In a four-cell AA holder, each cell's minus end needs a sprung contact, joined to the plus contact of the next bay. Design that contact as a part for three places in every holder: 60,000 a year.

Datum: the inside of the end wall, on the minus cell's axis. The next bay's axis is 15.5 mm to the side. There a brass rivet with a 2 mm barrel and a 4.6 mm head clamps whatever lies under it to the wall and serves as the plus contact. The divider between the bays leaves 1.3 mm free along the wall.

The longest cell's minus face stops 3.1 mm from the wall; others may be 1 mm shorter. Keep at least 5 N on every cell. Up to 2.6 A flows. We want no solder and no extra joint.

To avoid a joint, the eye, the link and the spring are one 0.6 mm spring-steel wire, coiled and nickel-plated for contact.

The eye is 2.2 mm inside and fits round the rivet's barrel, under its head. From it the wire runs straight along the wall, well within the 1.3 mm gap, to the coil 15.5 mm away.

The coil is a cone of three rising turns, from 4.3 mm mean radius at the wall to 3 mm at the cell. The turns partly nest, so it can close to 3.1 mm. A flat half turn at each end gives it a seat.

Free, it stands 9 mm high, and its rate is about 1.16 N/mm. The longest cell compresses it by 5.9 mm for 6.9 N; one 1 mm shorter still gets 5.7 N. The wire then sees about 700 MPa in torsion, which spring wire takes. Steel conducts less well than brass, so some voltage is lost at high current.

CAD program (CadQuery, mm):

```python
"""Link spring. A minus spring whose wire runs on to the plus eyelet of the next bay."""

from math import acos, cos, degrees, radians, sin
import cadquery as cq

cell_pitch = 15.5
wire_d, spring_base_r, spring_tip_r, spring_turns, spring_pitch, spring_eye_r = 0.6, 4.3, 3, 3, 2.8, 1.4
spring_coils = [(0, 180, spring_base_r, 0)] + [
    (0, 180, spring_base_r - (spring_base_r - spring_tip_r) * (k + 1) / (2 * spring_turns), spring_pitch) for k in range(2 * spring_turns)
] + [(0, 180, spring_tip_r, 0)]
link_slant = degrees(acos((spring_base_r - spring_eye_r) / cell_pitch))
spring_eye = [(0, 90, spring_eye_r, 0), (0, 180, spring_eye_r, 0)]  # the tip is hooked first, then wrapped
link_wire = [*spring_eye, (cell_pitch * sin(radians(link_slant)), *spring_coils[0][1:])] + spring_coils[1:]


def polar(radius, angle):
    return cq.Vector(radius * cos(radians(angle)), radius * sin(radians(angle)), 0)


def wire_start(eye_x, leave_angle):
    """Where a spring's wire begins on its eye, and its heading there."""
    angle = leave_angle - sum(bend[1] for bend in spring_eye)
    return cq.Vector(eye_x, 0, wire_d / 2) + polar(spring_eye_r, angle), angle + 90


place, heading = wire_start(cell_pitch, link_slant)
points = [place]
for straight, angle, radius, pitch in link_wire:
    if straight:
        points += [place + polar(straight * k / 20, heading) for k in range(1, 21)]
        place = points[-1]
    centre, steps = place + polar(radius, heading + 90), angle // 15
    points += [
        centre + polar(radius, heading - 90 + 15 * k) + cq.Vector(0, 0, pitch * k / 24)
        for k in range(1, steps + 1)
    ]
    place, heading = points[-1], heading + angle

wire, lengths = cq.Edge.makeSpline(points), len(link_wire)
cuts = [wire.paramAt(k / lengths) for k in range(lengths + 1)]
path = cq.Wire.assembleEdges([wire.trim(u0, u1) for u0, u1 in zip(cuts, cuts[1:])])

spring = (
    cq.Workplane(cq.Plane(origin=wire.startPoint(), normal=wire.tangentAt(0)))
    .circle(wire_d / 2)
    .sweep(path, clean=False)
)

result = spring
```
